This connector joins an instrument's line to the soft tube inside a pump head. It is thrown away with the tube, so it should be cheap; we need 10,000 a year.

Datum: the connector's axis, and the ledge outside the head that it stands on. Outward it offers a 1/4-28 UNF flat-bottom port for a hand-tightened nut. The ledge has a round seat 9.9 mm across, with a 9.7 mm wide way in from the front. The wall under it is 1.55 mm thick, with a slot 5.4 mm wide, open to the front, whose round bottom lies 3.7 mm behind the axis.

Inside, there is 6.8 mm of room to each side. A tongue on the cover passes 4.35 mm in front of the axis, from 3.3 to 5.5 mm below the ledge, and should keep the connector in. The tube is 2.79 x 4.5 mm elastomer and pulls or pushes with about 20 N. Liquid: water, ethanol or dilute bleach at 2 bar.

Polypropylene stands up to all three liquids and moulds cheaply, so the connector is one injection moulding, its thread formed on a core that unscrews.

The foot is 9.5 mm across and 13 mm high. The port is 8.5 mm deep with a flat floor for the ferrule, and leaves 1.6 mm of wall round the thread. Below the foot, a neck 1.75 mm long passes the wall with 0.2 mm to spare. Its 5.2 mm flats in the 5.4 mm slot stop it from turning with the nut.

Then comes a collar 8.5 mm square and 2.5 mm thick. Foot and collar hold the wall between them, against pull and push. The collar's front face is 4.25 mm from the axis, so the tongue clears it by 0.1 mm and keeps it in. Edges beside the wall have 0.5 mm lead-ins.

The barb's crest is 3.6 mm, 1.3 times the tube's bore, on a 3.1 mm stem. A 1.6 mm way runs through.

The model, in build123d:

```python
"""Fitting. z = 0 on the shoulder that stands in the housing's seat."""

from build123d import *

SLOT_W = 5.4
LEAD_IN = 0.5
TUBE_BORE = 2.79
FITTING_D, FITTING_L = 9.5, 13
PORT_D = 6.35
PORT_DEPTH = 8.5
NECK_D, NECK_L, COLLAR_W, COLLAR_T, COLLAR_R = 7.2, 1.75, 8.5, 2.5, 1.5
STEM_D, STEM_L, BARB_D, BARB_L, WAY_D = 3.1, 2.5, 3.6, 3, 1.6  # the crest is 1.3 x the tube's bore
LOW = (Align.CENTER, Align.CENTER, Align.MIN)


def level(z):
    return Plane.XY.offset(z)


root = -NECK_L - COLLAR_T
crest, tip = root - STEM_L, root - STEM_L - BARB_L
with BuildPart() as fitting:
    Cylinder(FITTING_D / 2, FITTING_L, align=LOW)
    fillet(fitting.edges().group_by(Axis.Z)[-1], 0.5)
    chamfer(fitting.edges().group_by(Axis.Z)[0], LEAD_IN)
    with BuildSketch():
        Circle(NECK_D / 2)
        Rectangle(SLOT_W - 0.2, NECK_D, mode=Mode.INTERSECT)
    extrude(amount=-NECK_L)
    with BuildSketch(level(root)):
        RectangleRounded(COLLAR_W, COLLAR_W, COLLAR_R)
    extrude(amount=COLLAR_T)
    chamfer(fitting.faces().filter_by(Plane.XY).sort_by(Axis.Z)[1].outer_wire().edges(), LEAD_IN)
    with BuildSketch(Plane.XZ):
        Polygon((0, root), (0, tip), (TUBE_BORE / 2 - 0.1, tip), (BARB_D / 2, crest), (STEM_D / 2, crest), (STEM_D / 2, root - 0.3),
                (BARB_D / 2, root), align=None)
    revolve(axis=Axis.Z)
    with Locations(level(FITTING_L)):
        CounterBoreHole(WAY_D / 2, PORT_D / 2, PORT_DEPTH)
    chamfer(fitting.edges().group_by(Axis.Z)[-1].sort_by(SortBy.RADIUS)[0], 0.5)

result = fitting.part
```
